Two circuit boards and a camera marker ride beside the valves on a running robot's right chest. Datum: midway between the hips, x to the robot's left, y backward, z up; millimetres.

- Mounting face: the front of a valve manifold at y -24. M3 screws pass at x -8 and -24, z 195.5 and 300.5.
- Valves 24 high stand on that face above and below each screw height, leaving gaps of 11. With their coils they reach x -77.
- Boards: 134 high, 42 wide, up to 60 g each, back to back about an upright line at (-114, -84), centred at z 316. Their front edges turn 22 degrees outward. M3 holes lie 124 apart on the upright centreline.
- Solder tails need 4 mm free behind each board.
- Marker: 25 mm ball with a 6 mm bore, centred at (-126, -115, 212).
- Falls load it with 12 g. One a year.

The bracket has to thread between valves, turn a corner and end at an odd angle. As a single sintered PA12 piece it needs no bends, joints or tooling.

Two arms, 9 mm high, pass through the 11 mm gaps with 1 mm to spare above and below. They are 13 mm deep, run straight past the coils, then bend forward to an upright post. The manifold's own screws go through them, so the bracket needs no holes of its own in the valve bank.

The post is 8 mm thick and 14 mm wide, with a board on each face. Bosses at the two screw heights hold the boards 4 mm off it. The upper arm crosses behind the boards, so there it is cut to the post's 8 mm, and the solder tails stay clear of it too.

At the foot a short stalk ends in a 6 mm peg for the marker.

The part in CadQuery (millimetres):

```python
"""Right board bracket."""

import math
import cadquery as cq

VALVE_TOP, VALVE_PITCH, VALVE_X, VALVE_BACK = 353, 35, 1, -24
PORT_P = 15
MANIFOLD_W = 24
MANIFOLD_X = VALVE_X + PORT_P
VALVE_Z = [VALVE_TOP - k * VALVE_PITCH for k in range(7)]
GAP_Z = [z - VALVE_PITCH / 2 for z in VALVE_Z]  # under each valve
MOUNT_Z, MOUNT_X = (GAP_Z[1], GAP_Z[4]), (MANIFOLD_X - 8, MANIFOLD_X + 8)
LEG_BOARD_SIZE, LEG_BOARD_HOLES = (134, 42), 124
BOARD_POST, BOARD_POST_TURN = (114, -84, 316), 22  # x to the driver board's side, -y to the boards' front edge
BOARD_POST_T, BOARD_BOSS, BRACKET_T, BRACKET_H = 8, 4, 13, 9  # under the boards, the upper arm is as thin as the post, and 4 clear of them
BEND_R = 12
MARKER_D, PEG_D, PEG_IN = 25, 6, 10
RIB_MARKER_Z = 212
RIB_MARKER_OUT = 34


def on_post(part):
    """Move a part from the post's own frame to its place."""
    return part.rotate((0, 0, 0), (0, 0, 1), BOARD_POST_TURN).translate(BOARD_POST)


def make_arm():
    """A strip of even width with a rounded elbow, from z = 0 up."""
    post_x, post_y, _ = BOARD_POST
    turn = math.radians(BOARD_POST_TURN)
    half = BRACKET_T / 2
    y = VALVE_BACK - half
    elbow_x = post_x - (y - post_y) * math.tan(turn)
    miter = half * math.tan((math.pi / 2 - turn) / 2)
    start_x = MANIFOLD_X - MANIFOLD_W / 2
    outer, inner = (elbow_x + miter, y + half), (elbow_x - miter, y - half)
    side_x, side_y = half * math.cos(turn), half * math.sin(turn)
    return (
        cq.Workplane("XY")
        .polyline([
            (start_x, y + half),
            outer,
            (post_x + side_x, post_y + side_y),
            (post_x - side_x, post_y - side_y),
            inner,
            (start_x, y - half),
        ])
        .close()
        .extrude(BRACKET_H)
        .edges(cq.selectors.NearestToPointSelector((*outer, BRACKET_H / 2)))
        .fillet(BEND_R + half)
        .edges(cq.selectors.NearestToPointSelector((*inner, BRACKET_H / 2)))
        .fillet(BEND_R - half)
    )


def make_post():
    """The post in its own frame, with the boards' bosses and the marker's peg."""
    foot = MOUNT_Z[1] - BRACKET_H / 2 - BOARD_POST[2]
    marker_z = RIB_MARKER_Z - BOARD_POST[2]
    boss_length = BOARD_POST_T + 2 * BOARD_BOSS
    bolts = cq.Workplane("YZ", origin=(-boss_length / 2, 0, 0)).pushPoints(
        [(0, j * LEG_BOARD_HOLES / 2) for j in (-1, 1)]
    )
    stem = cq.Workplane("XZ", origin=(0, -4, marker_z)).circle(4).extrude(RIB_MARKER_OUT - MARKER_D / 2 - 4)
    peg = (
        cq.Workplane("XZ", origin=(0, MARKER_D / 2 - RIB_MARKER_OUT, marker_z))
        .circle(PEG_D / 2)
        .extrude(PEG_IN)
    )
    return (
        cq.Workplane("XY", origin=(0, 0, foot))
        .rect(BOARD_POST_T, 14)
        .extrude(LEG_BOARD_SIZE[0] / 2 - foot)
        .union(bolts.circle(3.5).extrude(boss_length))
        .cut(bolts.circle(1.7).extrude(boss_length))
        .union(stem)
        .union(peg)
    )


def make_left_board_bracket():
    """Two arms from the manifold to a post that has a board on each face and a marker at its foot."""
    arm = make_arm()
    upper, lower = (arm.translate((0, 0, z - BRACKET_H / 2)) for z in MOUNT_Z)
    for way in (-1, 1):
        board = cq.Workplane("XY", origin=(way * BOARD_POST_T, 0, 0)).box(
            BOARD_POST_T, LEG_BOARD_SIZE[1] + 2, LEG_BOARD_SIZE[0]
        )
        upper = upper.cut(on_post(board))
    screws = (
        cq.Workplane("XZ", origin=(0, VALVE_BACK, 0))
        .pushPoints([(x, z) for x in MOUNT_X for z in MOUNT_Z])
        .circle(1.7)
        .extrude(BRACKET_T)
    )
    return on_post(make_post()).union(upper).union(lower).cut(screws)


result = make_left_board_bracket().mirror("YZ")
```
